In the roof of a drone's frame is a 120 mm round opening, and a parachute canister must stand over its centre, which is the datum. The canister is 86 mm in diameter, weighs 395 g, and has four M3 threads in its base on a 34 mm radius, at 45° to the aircraft's length. Around the opening, four posts offer M3 threads 34 mm fore and aft and 58.9 mm to each side. Two 8 mm collars stand on the roof 68 mm ahead of and behind the centre, and a battery tray lies 4 mm above it. The parachute's pull goes to other parts, but allow 120 N of recoil as the canopy is thrown out. The power board below must stay reachable for repair. Build 40 a year, for outdoor use.

I make this a flat bridge, 90 × 132 mm, laser-cut from 2 mm 7075-T6, then tumbled and anodised. The 4 mm under the battery tray settles the thickness: 2 mm of plate and a 1.65 mm button head leave 0.35 mm, while a 3 mm plate would foul the tray.

Taken as a beam between the side posts, it sees 120 × 118 / 4 = 3,540 N mm from the recoil. Over a section of 90 × 2² / 6 = 60 mm³ that is 59 MPa, far below the alloy's yield of about 500 MPa.

The 90 mm width carries the whole 86 mm canister and stays 19 mm clear of each collar. The canister's screws come from below, where their heads hang free in the opening. Once the tray is off, four screws release plate and canister together, and the power board is then open to hand.

The model, in FreeCAD:

```python
"""Parachute plate. Bridges the upper plate's opening and carries the canister."""

import math
import FreeCAD as App
import Part
from FreeCAD import Vector


def sin(degrees):
    return math.sin(math.radians(degrees))


def cos(degrees):
    return math.cos(math.radians(degrees))


def ring(radius, angles):
    return [(radius * cos(a), radius * sin(a)) for a in angles]


M3_CLEAR = 3.4
PLATE_T = 2
SIDE_BAYS = (60, 120, 240, 300)
SPACER_IN = 68
HATCH_SCREWS = ring(SPACER_IN, SIDE_BAYS)
CHUTE_SCREWS = ring(34, (45, 135, 225, 315))


def rod(d, z0, z1, at=((0, 0),)):
    return [Part.makeCylinder(d / 2, z1 - z0, Vector(x, y, z0)) for x, y in at]


def panel(length, width, radius, thickness):
    box = Part.makeBox(length, width, thickness, Vector(-length / 2, -width / 2, 0))
    corners = [e for e in box.Edges if abs(e.CenterOfMass.z - thickness / 2) < 1e-6]
    return box.makeFillet(radius, corners)


plate = panel(90, 132, 8, PLATE_T)
plate = plate.cut(rod(M3_CLEAR, 0, PLATE_T, CHUTE_SCREWS + HATCH_SCREWS))

result = plate
Part.show(result)
```
